At the tail of a pipe crawler, a block carries the tether's socket behind the rear tyres, which reach 40 mm back from the hull's end face. Take the socket's axis on that face as datum: the hull is 60 mm wide, reaches 22 mm down and 17 mm up to its cover, which juts 4.6 mm past the face, and has a 21 mm bore on the axis and M3 threads 26.5 mm to each side, 13 mm above and 17 mm below. The socket has a 28.6 mm square flange, four M3 screws on a 20.6 mm square and a tail 16 mm across and 12 mm long; a 3 mm cable runs from it into the hull. An M5 gas valve is needed too. Hauling pulls back with 1,500 N, 19.5 mm to one side of the axis, on a tow yoke that lies on the socket's flange and is held by the same four screws. It works in sewage with 1 bar inside; 60 a year.

I mill this from one brass block, because a welded or screwed neck would add a joint to seal. The socket's face stands 64 mm behind the hull, so the plug is coupled clear of the tyres.

The flange is 5 mm thick with a 3 mm spigot. The off-centre pull loads the flange's two hull screws on its side with about 650 N each. Their lever to the neck is 12.5 mm, so the flange sees 16 N m over 38.6 × 5²/6 = 161 mm³, about 100 MPa. That is the most loaded section. The socket's screws stand closer together, so the two on the pull's side carry 1,500/4 + 1,500 × 19.5/(2 × 20.6) = 1,085 N each; their threads are 9 mm deep, three diameters, and in brass hold more than an M3 screw does.

A 10 mm hole takes the cable, and a 16 mm bore, 22 mm deep, takes the socket's tail and leaves room behind it for the wires. The valve's port opens into this bore. O-ring grooves lie in both end faces. The neck is lower than the block and chamfered. Tumbling breaks the edges.

The part in CadQuery (millimetres):

```python
"""Rear block.

The origin is the socket's axis on the hull's end face; z runs backward and y up.
HULL_BOTTOM, HULL_TOP and the heights in END_SCREWS count from the axles, 2 mm below that axis.
"""

import math
import cadquery as cq

PITCH = {1.6: 0.35, 2: 0.4, 2.5: 0.45, 3: 0.5, 4: 0.7, 5: 0.8, 6: 1}  # ISO 261 coarse
CLEAR = {1.6: 1.8, 2: 2.2, 2.5: 2.9, 3: 3.4, 4: 4.5, 5: 5.5}  # ISO 273
LEAD = 0.4  # lead-in chamfer of bores and spigots
PLAY = 0.03  # a spigot or journal is this much under its bore
GROOVE = {1: (1.5, 0.75), 1.5: (2, 1.15), 2: (2.7, 1.5)}  # O-ring cord: width and depth of its groove
TAIL_RISE = 2  # the socket's axis lies TAIL_RISE above the axles
HULL_W = 60
HULL_BOTTOM, HULL_TOP = -20, 19
END_BORE, END_SEAL_D = 21, 24.5  # spigot bore in each end of the hull and its O-ring
END_T, END_RELIEF = 5, 0.4  # thickness of the flange; its top stays this far below the cover
END_SCREWS = [(y, z) for y in (-26.5, 26.5) for z in (-15, 15)]
NECK_END, NECK_TOP, NECK_CHAMFER = 40, 7, 7
BLOCK_END, BLOCK_W, BLOCK_R = 64, 28, 4
REAR_SPIGOT, WIRE_BORE, SOCKET_BORE, SOCKET_BORE_DEEP, SOCKET_SEAL_D = 3, 10, 16, 22, 19.5
REAR_VALVE_AT = 50
SOCKET_SCREWS = [(x, y) for x in (-10.3, 10.3) for y in (-10.3, 10.3)]
SOCKET_THREAD = 9


def point_of(d):
    """Height of a 118 degree drill point."""
    return d / 2 / math.tan(math.radians(59))


def core(m):
    return round(m - PITCH[m], 2)


def tapped(m, depth):
    """A blind tapped hole, drilled two pitches deeper; it runs from z = 0 toward -z."""
    end = depth + 2 * PITCH[m]
    return (
        cq.Workplane("XZ")
        .polyline([
            (0, 0), (m / 2, 0), (m / 2, -depth), (core(m) / 2, -depth),
            (core(m) / 2, -end), (0, -end - point_of(core(m))),
        ])
        .close()
        .revolve(360, (0, 0, 0), (0, 1, 0))
    )


def ring_groove(d, z, way, cord=1.5):
    """An O-ring groove cut from height z, upward (1) or downward (-1)."""
    wide, deep = GROOVE[cord]
    return (
        cq.Workplane("XY", origin=(0, 0, z))
        .circle((d + wide) / 2)
        .circle((d - wide) / 2)
        .extrude(way * deep)
    )


TAIL_HOLES = [(y, z - TAIL_RISE) for y, z in END_SCREWS]

flange = cq.Workplane("XY", origin=(0, HULL_BOTTOM - TAIL_RISE, 0)).box(
    HULL_W, HULL_TOP - END_RELIEF - HULL_BOTTOM, END_T, centered=(True, False, False)
)

# the neck is lower than the block, and chamfered
side, foot = BLOCK_W / 2, NECK_TOP - NECK_CHAMFER
above_neck = (
    cq.Workplane("XY", origin=(0, 0, END_T))
    .polyline([
        (side, foot), (side, side + 1), (-side, side + 1), (-side, foot),
        (NECK_CHAMFER - side, NECK_TOP), (side - NECK_CHAMFER, NECK_TOP),
    ])
    .close()
    .extrude(NECK_END - END_T)
)

spigot = (
    cq.Workplane("XY")
    .circle((END_BORE - PLAY) / 2)
    .extrude(-REAR_SPIGOT)
    .faces("<Z")
    .edges()
    .chamfer(LEAD)
)

block = (
    cq.Workplane("XY")
    .box(BLOCK_W, BLOCK_W, BLOCK_END, centered=(True, True, False))
    .edges("|Z")
    .fillet(BLOCK_R)
    .cut(above_neck)
    .union(flange)
    .union(spigot)
    .cut(ring_groove(END_SEAL_D, 0, 1))
)

flange_face = cq.Workplane("XY", origin=(0, 0, END_T))
block = block.copyWorkplane(flange_face).pushPoints(TAIL_HOLES).hole(CLEAR[3], END_T)

socket_face = cq.Workplane("XY", origin=(0, 0, BLOCK_END))
block = (
    block.copyWorkplane(socket_face)
    .pushPoints([(0, 0)])
    .cskHole(SOCKET_BORE, SOCKET_BORE + 2 * LEAD, 90, SOCKET_BORE_DEEP)
    .copyWorkplane(socket_face)
    .pushPoints([(0, 0)])
    .hole(WIRE_BORE, BLOCK_END + REAR_SPIGOT)
    .cut(ring_groove(SOCKET_SEAL_D, BLOCK_END, -1))
)

screw_hole = tapped(3, SOCKET_THREAD)
for x, y in SOCKET_SCREWS:
    block = block.cut(screw_hole.translate((x, y, BLOCK_END)))

# port of the fill valve
port = cq.Workplane("YZ", origin=(-BLOCK_W / 2, 0, REAR_VALVE_AT)).circle(5 / 2).extrude(BLOCK_W / 2)

result = block.cut(port)
```
